- Closes a 30 mm length of a power strip's front where there is no socket. Datum: front face, centred.
- The housing's opening is 39.1 mm high. Behind its 1.2 mm lips runs a track 42 mm high and 2.4 mm deep, then a groove on each side, 19.3 to 21 mm from centre and 1.5 mm deep. Past that, 36.2 mm is clear.
- Thirteen plates fill 425 mm, and the end pieces press the row together by 0.5 mm in all.
- One neighbour may send a lip 1.35 mm behind this piece, 35.2 mm high, between 3.6 and 4.8 mm deep. The other sends none, yet that seam must stay shut if the row loosens by 0.5 mm.
- Fingers press on it; plugs don't. Live parts lie behind, at 230 V.
- Air from -5 to 45 °C.
- 120,000 a year.

A flame-retardant polycarbonate moulding from a two-plate tool suits a piece whose every feature draws front to back. The face is 38.5 mm high. Tongues 2.2 mm thick and 41.4 mm across run in the track, and a rail behind each runs in the groove.

The rails are 30.04 mm long with pointed ends. Thirteen such pieces are 0.52 mm over length, and the small points crush where flat ends would resist.

A lip on one end reaches 1.35 mm behind the neighbour that has none, so 0.5 mm of looseness can't open the seam. At the other end the skirt stands back 1.7 mm to let the neighbour's lip in.

The skirt, 1.2 mm thick and 9 mm deep, stiffens the plate. That lets me hollow the middle to a 2 mm skin, closer to the other walls than the 3.5 mm edge, with 0.5 mm radii at the root.

The part in FreeCAD (millimetres):

```python
"""Blank."""

import math

import FreeCAD as App
import Part
from FreeCAD import Vector

RAIL_W = 1.1
RAIL_H = 1.5
BLANK_L = 30
FACE_H, SEAM, EDGE = 38.5, 0.15, 0.3
PLATE_T, TONGUE_T, TONGUE_SPAN, LEAD_IN = 3.5, 2.2, 41.4, 0.3
CRUSH = 0.04  # each plate's pointed rails are so much over its length: the ears squeeze the 13 plates by 0.5, and hold them tight
LAP, LAP_T = 1.5, 1.3  # at each seam a lip of one plate reaches behind the other
SKIN, SKIRT_W, SKIRT_T, SKIRT_R, SKIRT_DEPTH = 2, 35.6, 1.2, 1, 9  # a blank's wall, and the skirt behind blanks and carriers
FIT, END_PLAY = 0.2, 0.1  # play across and along the way of a plug
DRAFT, ROOT_R = 0.5, 0.5

ORIGIN, X_AXIS, Z_AXIS = Vector(0, 0, 0), Vector(1, 0, 0), Vector(0, 0, 1)


def frustum(length, width, height, inset_x, inset_y):
    """A block on z = 0, centred, whose sides lean in by the insets up to its top."""
    x, y = length / 2, width / 2
    wedge = Part.makeWedge(
        -x, 0, -y, -y + inset_y, -x + inset_x,
        x, height, y, y - inset_y, x - inset_x,
    )
    return wedge.rotated(ORIGIN, X_AXIS, 90)


def chamfered_block(length, width, height, chamfer):
    """A drafted block on z = 0 with chamfered corners."""
    inset = height * math.tan(math.radians(DRAFT))
    across = (length + width - 2 * chamfer) / math.sqrt(2)  # between opposite chamfers
    corners = frustum(across, across, height, inset, inset).rotated(ORIGIN, Z_AXIS, 45)
    return frustum(length, width, height, inset, inset).common(corners)


def rounded_block(length, width, height, radius):
    """A drafted block on z = 0 with round corners."""
    inset = height * math.tan(math.radians(DRAFT))
    x, y = length / 2 - radius, width / 2 - radius
    parts = [frustum(2 * x, width, height, 0, inset)]
    for i, (sx, sy) in enumerate([(1, 1), (-1, 1), (-1, -1), (1, -1)]):
        corner = Part.makeCone(radius, radius - inset, height, ORIGIN, Z_AXIS, 90)
        parts.append(corner.rotated(ORIGIN, Z_AXIS, 90 * i).translated(Vector(sx * x, sy * y, 0)))
    return frustum(length, 2 * y, height, inset, 0).multiFuse(parts).removeSplitter()


def plate(length):
    """A front plate, its face at z = 0, with a tongue and a rail for each of the housing's tracks; their ends lead in."""
    lip = PLATE_T - TONGUE_T
    body = chamfered_block(length - SEAM, TONGUE_SPAN, PLATE_T, LEAD_IN)
    body = body.translated(Vector(0, 0, -PLATE_T))
    for s in (1, -1):
        y = s * FACE_H / 2
        step = Part.makeBox(
            2 * length, PLATE_T, 2 * lip, Vector(-length, min(y, y + s * PLATE_T), -lip)
        )
        body = body.cut(step)
        r = 2 * LEAD_IN
        for x in (-length / 2, length / 2):
            diamond = Part.makePolygon([
                Vector(x + r, y, -lip),
                Vector(x, y, -lip + r),
                Vector(x - r, y, -lip),
                Vector(x, y, -lip - r),
                Vector(x + r, y, -lip),
            ])
            body = body.cut(Part.Face(diamond).extrude(Vector(0, s * PLATE_T, 0)))
    body = body.removeSplitter()
    front = max(body.Faces, key=lambda f: f.CenterOfMass.z)
    body = body.makeChamfer(EDGE, front.Edges)
    rail = chamfered_block(length + CRUSH, RAIL_W, RAIL_H, LEAD_IN).rotated(ORIGIN, X_AXIS, 180)
    y = (TONGUE_SPAN - RAIL_W) / 2
    rails = [rail.translated(Vector(0, s * y, -PLATE_T)) for s in (1, -1)]
    return body.multiFuse(rails).removeSplitter()


def skirted(length, skin, lips):
    """A front plate that is stiffened by a skirt behind it, and is skin thick within that.
    At the ends in lips (-1, 1) a lip stands out from the skirt; at the others the skirt stands back for the neighbour's."""
    end = (length - SEAM) / 2
    left, right = (end if s in lips else end - LAP - FIT for s in (-1, 1))
    middle = (right - left) / 2
    skirt = rounded_block(left + right, SKIRT_W, SKIRT_DEPTH - PLATE_T, SKIRT_R + SKIRT_T)
    skirt = skirt.rotated(ORIGIN, X_AXIS, 180).translated(Vector(middle, 0, -PLATE_T))
    body = plate(length).fuse(skirt)
    root = end - SKIRT_R - SKIRT_T
    lip = [(root, 0), (end, 0), (end, -END_PLAY), (end + LAP, -LEAD_IN), (end + LAP, -LAP_T), (root, -LAP_T)]
    half = SKIRT_W / 2 - FIT
    for s in lips:
        points = [Vector(s * x, -half, z - PLATE_T) for x, z in lip]
        profile = Part.Face(Part.makePolygon(points + points[:1]))
        body = body.fuse(profile.extrude(Vector(0, 2 * half, 0)))
    pocket = rounded_block(
        left + right + SEAM - 2 * SKIRT_T, SKIRT_W - 2 * SKIRT_T, SKIRT_DEPTH - skin, SKIRT_R
    )
    pocket = pocket.translated(Vector(middle, 0, -SKIRT_DEPTH))
    return body.cut(pocket).removeSplitter()


blank = skirted(BLANK_L, SKIN, [-1])
floor = min(blank.Faces, key=lambda f: f.CenterOfMass.distanceToPoint(Vector(0, 0, -SKIN)))
blank = blank.makeFillet(ROOT_R, floor.Edges)

result = blank
Part.show(result)
```
